Grip on smooth classroom floors is this part's job. It goes on a small robot car's driven wheel, whose axle is 32.5 mm above the floor.

The plastic rim is 45 mm in diameter and 19.4 mm wide. Around its middle runs a raised band, 47.2 mm in diameter and 15.6 mm wide, which leaves a 1.9 mm seat at each edge. The tyre must go on by hand, stay without adhesive, and come off again when worn.

Each wheel carries 2.2 N and drives with up to 0.07 N m. Inboard, a capacitor stands 18.6 mm from the wheel's middle plane; outboard there are 21 mm to the car's width limit. The wheels count toward a tight mass budget. We need 6,000 a year.

Natural rubber grips smooth floors and stretches easily over a rim. The axle height fixes the outside at 65 mm. I make it 21 mm wide, well inside the room on both sides.

The bore is 43.2 mm, 4 % under the rim, so the beads hold by their own tension. They sit on the two edge seats, and the rim's raised band keeps them from sliding inward.

With only 2.2 N to carry, the tyre can be hollow. Its tread wall is 2.4 mm thick, and the cavity saves about 17 cm³ of rubber. The tread has a 0.2 mm crown and 60 pitches of staggered blocks, parted by cuts 0.6 mm deep.

It is pressed between two plates that meet at the middle plane, round a loose core ring that forms the cavity. The soft beads let the finished tyre be peeled off the ring.

The part in CadQuery (millimetres):

```python
"""Tyre. The origin is the wheel's centre, on the axle and in the middle plane; z runs along the axle, not up."""

import cadquery as cq

SIDES = (-1, 1)  # the two ends of a middle sipe
WHEEL_D = 65
TYRE_W = 21
SHOULDER_R, CROWN_DROP = 2, 0.2
TYRE_WALL, BEAD_GRIP = 2.4, 1.8  # hollow tyre, stretched over the rim
TREAD_PITCHES, SIPE_W, SIPE_DEPTH, MIDDLE_ROW_W, SIPE_SLANT = 60, 0.6, 0.6, 7.5, 4
GROOVE_L = 2.4  # each dash of the two broken grooves
RIBBED_D, RIBBED_W, NOTCH_W = 57, 20.2, 1.5  # the ribbed band on each sidewall
RIM_D = 45
RIM_W = 19.4
BAND_W = 15.6

tread, bead, side, ribbed, band = WHEEL_D / 2, (RIM_D - BEAD_GRIP) / 2, TYRE_W / 2, RIBBED_D / 2, RIBBED_W / 2
edge, inner, lip, stagger = tread - CROWN_DROP, side - TYRE_WALL, RIM_W / 2 + 0.1, 180 / TREAD_PITCHES

# a shoulder row's sipe, which widens to a notch between two ribs of the sidewall
notch_floor = (
    cq.Workplane()
    .box(2 * (edge - SIPE_DEPTH), 2 * NOTCH_W, RIBBED_W - 2 * SIPE_DEPTH)
    .edges("|Y")
    .fillet(SHOULDER_R - SIPE_DEPTH)
)
shoulder_sipe = cq.Workplane(origin=(edge - SIPE_DEPTH, 0, MIDDLE_ROW_W / 2)).box(
    2 * SIPE_DEPTH, SIPE_W, band - SHOULDER_R - MIDDLE_ROW_W / 2, centered=(False, True, False)
)
shoulder_cut = (
    cq.Workplane(origin=(ribbed - 0.2, 0, band - SHOULDER_R))
    .box(3 * SHOULDER_R, NOTCH_W, 2 * SHOULDER_R, centered=(False, True, False))
    .cut(notch_floor)
    .union(shoulder_sipe)
    .mirror("XY", union=True)
)

# a sipe of the middle row, with a dash of groove at each end that leads to a shoulder's sipe
middle_sketch = (
    cq.Sketch()
    .rect(SIPE_W, MIDDLE_ROW_W, angle=-SIPE_SLANT)
    .push([(way * (GROOVE_L / 2 - SIPE_W / 3), way * MIDDLE_ROW_W / 2) for way in SIDES])
    .rect(GROOVE_L, SIPE_W)
    .reset()
    .clean()
)
middle_cut = (
    cq.Workplane("YZ", origin=(tread - SIPE_DEPTH, 0, 0))
    .placeSketch(middle_sketch)
    .extrude(2 * SIPE_DEPTH)
)

# one half of the hollow, from the tread to the bead
hollow = [
    (tread - TYRE_WALL, inner - 1.6),
    (tread - TYRE_WALL - 1.6, inner),
    (bead + 2.6, inner),
    (bead + 1.1, BAND_W / 2),
    (bead, BAND_W / 2),
    (bead, lip),
]
tyre = (
    cq.Workplane("XZ")
    .polyline([(r, -z) for r, z in reversed(hollow)] + hollow)
    .threePointArc(((bead + ribbed) / 2, side), (ribbed - 0.5, lip))  # smooth sidewall
    .lineTo(ribbed, lip)
    .lineTo(ribbed + 0.2, band)
    .lineTo(edge - SHOULDER_R, band)
    .radiusArc((edge, band - SHOULDER_R), SHOULDER_R)
    .threePointArc((tread, 0), (edge, SHOULDER_R - band))  # crown
    .radiusArc((edge - SHOULDER_R, -band), SHOULDER_R)
    .lineTo(ribbed + 0.2, -band)
    .lineTo(ribbed, -lip)
    .lineTo(ribbed - 0.5, -lip)
    .threePointArc(((bead + ribbed) / 2, -side), (bead, -lip))
    .close()
    .revolve(360, (0, 0, 0), (0, 1, 0))
)
shoulder_cuts = (
    cq.Workplane()
    .polarArray(0, stagger, 360, TREAD_PITCHES)
    .eachpoint(lambda loc: shoulder_cut.val().moved(loc))
)
middle_cuts = (
    cq.Workplane()
    .polarArray(0, 0, 360, TREAD_PITCHES)
    .eachpoint(lambda loc: middle_cut.val().moved(loc))
)

result = tyre.cut(shoulder_cuts).cut(middle_cuts)
```
